Engine and alternator of our slope mower share one base on the deck, with their belt running underneath. 600 a year.

Datum: on the deck's centreline, 305 mm ahead of its rear edge, y forward, deck top z = 0.
- Deck: M8 bolts from below at x = ±128, y = -180, -10 and 160.
- Engine, 15 kg, 14 N·m at 2,800 rpm: round foot 221 mm across, 60 mm spigot at (0, 45), three M8 on a 203 mm circle, one of them straight ahead.
- Alternator, 4.7 kg, at (0, -162.8): two M8 bolts with 8 mm square necks at x = ±70. It slides 20 mm either way in y to tension the belt, and lifts out upward with its 87 mm pulley.
- Its pulley and bolt reach 41 mm below the mounting face, which both machines share.
- A 4 mm loom bracket stands at (84, -44), located by a 20 mm tab.

Wet, with constant vibration.

The belt needs a tunnel, and the engine needs support close to its bolts. A hat section gives the tunnel, and a wall close to two of the three bolts: S235, 4 mm, laser-cut and folded four times, 418 mm long and open at the ends.

The top stands 45 mm above the deck, so the alternator's pulley bolt clears the deck by 4 mm. The walls are 224 mm apart outside, just wider than the engine's foot. Its two rear bolts are then only 20 mm from a wall, where the top bends least. The front one is at mid-span, 108 mm from either wall, where the top bends most. That misses the need, so a cross plate must be added: 4 mm thick, 216 mm wide and 40 mm high, its upper corners cut off to clear the bends, welded to the top's underside and both walls at y = 170. It holds the top up 22 mm ahead of that bolt, leaves room for a socket on the bolt's head, and stands well ahead of the belt, which reaches y = 111.

The feet carry M8 weld nuts in 10.5 mm holes, because the fixing bolts come from below and the engine hides the nuts. A 60.5 mm hole centres the engine. A 90 mm hole lets the alternator's pulley through. Beside it, two slots 8.5 mm wide stop the square necks from turning while the alternator slides.

The engine shakes this plate at 47 Hz. How near that lies to a resonance has to be measured on the first machine.

CAD program (FreeCAD, mm):

```python
"""Engine platform. x and y are the brief's; z = 0 lies 142 mm below the deck's top."""

import math
import FreeCAD as App
import Part
from FreeCAD import Vector

SIDES = (-1, 1)  # left, right
HEAVY = 4
CLEAR = {3: 3.4, 4: 4.5, 6: 6.6, 8: 9, 10: 11, 12: 12.5}  # clearance holes
WELD_NUT = {8: (14, 6.5, 10.5, 0.9), 12: (19, 10, 14.8, 1.4)}  # DIN 929: across flats, height, the pilot's hole and its length
TAB = 20
TAB_PLAY = 0.2
DECK_Z = 142
ENGINE_Y = 45
PLATFORM_Z = 187
ENGINE_PCD = 203
PLATFORM_X, PLATFORM_FOOT, PLATFORM_Y = 112, 29, (-238, 180)
PLATFORM_BOLTS = [(s * 128, y) for y in (-180, -10, 160) for s in SIDES]
BELT_SPAN = 207.8
ALTERNATOR_PITCH_D = 80
ALTERNATOR_Y = ENGINE_Y - BELT_SPAN
ALTERNATOR_EAR = 70
ALTERNATOR_SLIDE = 20
LOOM_Y = -44
LOOM_TAB_X = 84


def polar(r, angle, about=(0, 0)):
    return about[0] + r * math.cos(math.radians(angle)), about[1] + r * math.sin(math.radians(angle))


ENGINE_BOLTS = [polar(ENGINE_PCD / 2, 90 + 120 * k) for k in range(3)]


def rounded(*points):
    """A polygon in x and z; a corner with a third number is rounded with that radius."""
    corners = [Vector(p[0], 0, p[1]) for p in points]
    starts, ends, arcs = [], [], []
    for i, (p, corner) in enumerate(zip(points, corners)):
        start = end = corner
        arc = None
        if len(p) == 3:
            r = p[2]
            a = (corners[i - 1] - corner).normalize()
            b = (corners[(i + 1) % len(corners)] - corner).normalize()
            half = a.getAngle(b) / 2
            start = corner + a * (r / math.tan(half))
            end = corner + b * (r / math.tan(half))
            middle = corner + (a + b).normalize() * (r / math.sin(half) - r)
            arc = Part.Arc(start, middle, end).toShape()
        starts.append(start)
        ends.append(end)
        arcs.append(arc)
    edges = []
    for arc, end, following in zip(arcs, ends, starts[1:] + starts[:1]):
        if arc:
            edges.append(arc)
        edges.append(Part.LineSegment(end, following).toShape())
    return Part.Face(Part.Wire(edges))


def folded(points, t, r=None):
    """The section of a folded sheet with inside radius r: its metal lies to the left of the points."""
    r, line = r or t, [Vector(u, v, 0) for u, v in points]
    along = [(b - a).normalize() for a, b in zip(line, line[1:])]
    left = [Vector(-d.y, d.x, 0) for d in along]
    first, last = line[0] + left[0] * t, line[-1] + left[-1] * t
    near, far = [points[0]], [(first.x, first.y)]
    for p, a, b in zip(line[1:], left, left[1:]):
        outside, q = a.cross(b).z > 0, p + (a + b) * (t / (1 + a.dot(b)))
        near.append((p.x, p.y, r + t * outside))
        far.append((q.x, q.y, r + t * (not outside)))
    return rounded(*near, points[-1], (last.x, last.y), *far[::-1])


def drill(points, d, reach=1000):
    """Cutters for upright holes, as far as reach to either side of z = 0."""
    return [Part.makeCylinder(d / 2, 2 * reach, Vector(u, v, -reach)) for u, v in points]


def slot(u, v, span, width, height):
    """A cutter for an upright slot along y, with span between the centres of its ends."""
    r, low, high = width / 2, v - span / 2, v + span / 2
    wire = Part.Wire([
        Part.LineSegment(Vector(u + r, low, 0), Vector(u + r, high, 0)).toShape(),
        Part.Arc(Vector(u + r, high, 0), Vector(u, high + r, 0), Vector(u - r, high, 0)).toShape(),
        Part.LineSegment(Vector(u - r, high, 0), Vector(u - r, low, 0)).toShape(),
        Part.Arc(Vector(u - r, low, 0), Vector(u, low - r, 0), Vector(u + r, low, 0)).toShape(),
    ])
    return Part.Face(wire).extrude(Vector(0, 0, height))


x, foot, under = PLATFORM_X - HEAVY, PLATFORM_X + PLATFORM_FOOT, PLATFORM_Z - HEAVY
section = folded([(-foot, DECK_Z), (-x, DECK_Z), (-x, under), (x, under), (x, DECK_Z), (foot, DECK_Z)], HEAVY)
section.translate(Vector(0, PLATFORM_Y[0], 0))
platform = section.extrude(Vector(0, PLATFORM_Y[1] - PLATFORM_Y[0], 0))

cutters = drill(PLATFORM_BOLTS, WELD_NUT[8][2])
cutters += drill([(u, ENGINE_Y + v) for u, v in ENGINE_BOLTS], CLEAR[8])
cutters += drill([(0, ENGINE_Y)], 60.5)  # pilots the engine's spigot
cutters += drill([(0, ALTERNATOR_Y)], ALTERNATOR_PITCH_D + 10)  # the alternator lifts out with its pulley
for s in SIDES:  # it slides on the square necks of its bolts
    cutters.append(slot(s * ALTERNATOR_EAR, ALTERNATOR_Y, 2 * ALTERNATOR_SLIDE + 8, 8.5, PLATFORM_Z + 1))
tab_x, tab_y = TAB + TAB_PLAY, HEAVY + TAB_PLAY
cutters.append(Part.makeBox(tab_x, tab_y, HEAVY + 2, Vector(LOOM_TAB_X - tab_x / 2, LOOM_Y - tab_y / 2, under - 1)))

result = platform.cut(cutters)
Part.show(result)
```
